Under a door loader's roller table, one cross member carries an air valve and the middle bearing of a long drive shaft.

Datum: the table's middle line and the lower edges of its two long rails, which are 6 mm plates on edge, with outer faces 456 mm to each side. The member spans both rails from below.

- Valve: stands on top at the middle of the span, with two M4 screws, 18 mm to either side along the span. With fittings it covers 59 mm one way and 33 mm the other from the member's centre line.
- Bearing hanger: an upright plate 140 mm wide, against a vertical face 100 mm to one side of the centre line. It is centred 115 mm from mid-span and reaches up to 12 mm below the datum.
- Shaft: 25 mm thick, it crosses under the member with its axis 67 mm below the datum. Its bearing sits on the hanger's far side, about 120 mm from the centre line, and the next bearings are over 1.3 m away.
- Another channel begins 120 mm from the centre line on the hanger's side.
- Load: about 100 N from the shaft.
- 30 a year.

I need a flat top for the valve and an upright face 100 mm off centre for the hanger. A 200 × 50 × 5 channel with its flanges down gives both in one length of stock, and it stays 20 mm clear of the next channel.

It is sawn from S235 to 912 mm, so that its ends lie flush with the rails' outer faces. The web is welded under the rails' lower edges. The flange hangs 50 mm, and the hanger overlaps 38 mm of it. The shaft passes 4.5 mm below the flanges, so the channel can't be much deeper.

The load is slight. With 100 N at mid-span the channel bends about 0.03 mm. The bearing hangs about 120 mm off centre, so the channel also twists under 12 N m, which lowers the bearing by at most about 0.3 mm more. With the next bearings over 1.3 m away, the shaft takes that easily. The valve's two M4 screws go into threads in the 5 mm web, seven pitches deep, and need no nuts.

The model, in FreeCAD:

```python
"""Valve channel."""

import FreeCAD as App
import Part
from FreeCAD import Vector

TABLE_IN = 450
TABLE_RAIL = 6
TABLE_OUT = TABLE_IN + TABLE_RAIL
VALVE_CHANNEL, VALVE_CHANNEL_X = (200, 50, 5), -200
VALVE_SCREWS = 36
POP_VALVE = (VALVE_CHANNEL_X, 0)


def channel(section, span, up):
    wide, high, wall = section
    half = wide / 2
    outline = [(-half, 0), (half, 0), (half, up * high), (half - wall, up * high), (half - wall, up * wall), (wall - half, up * wall),
               (wall - half, up * high), (-half, up * high)]
    points = [Vector(x, span[0], z) for x, z in outline]
    face = Part.Face(Part.makePolygon(points + points[:1]))
    return face.extrude(Vector(0, span[1] - span[0], 0))


part = channel(VALVE_CHANNEL, (-TABLE_OUT, TABLE_OUT), -1)
wall = VALVE_CHANNEL[2]
for dv in (-VALVE_SCREWS / 2, VALVE_SCREWS / 2):
    part = part.cut(Part.makeCylinder(4 / 2, wall + 2, Vector(0, POP_VALVE[1] + dv, -wall - 1)))

result = part
Part.show(result)
```
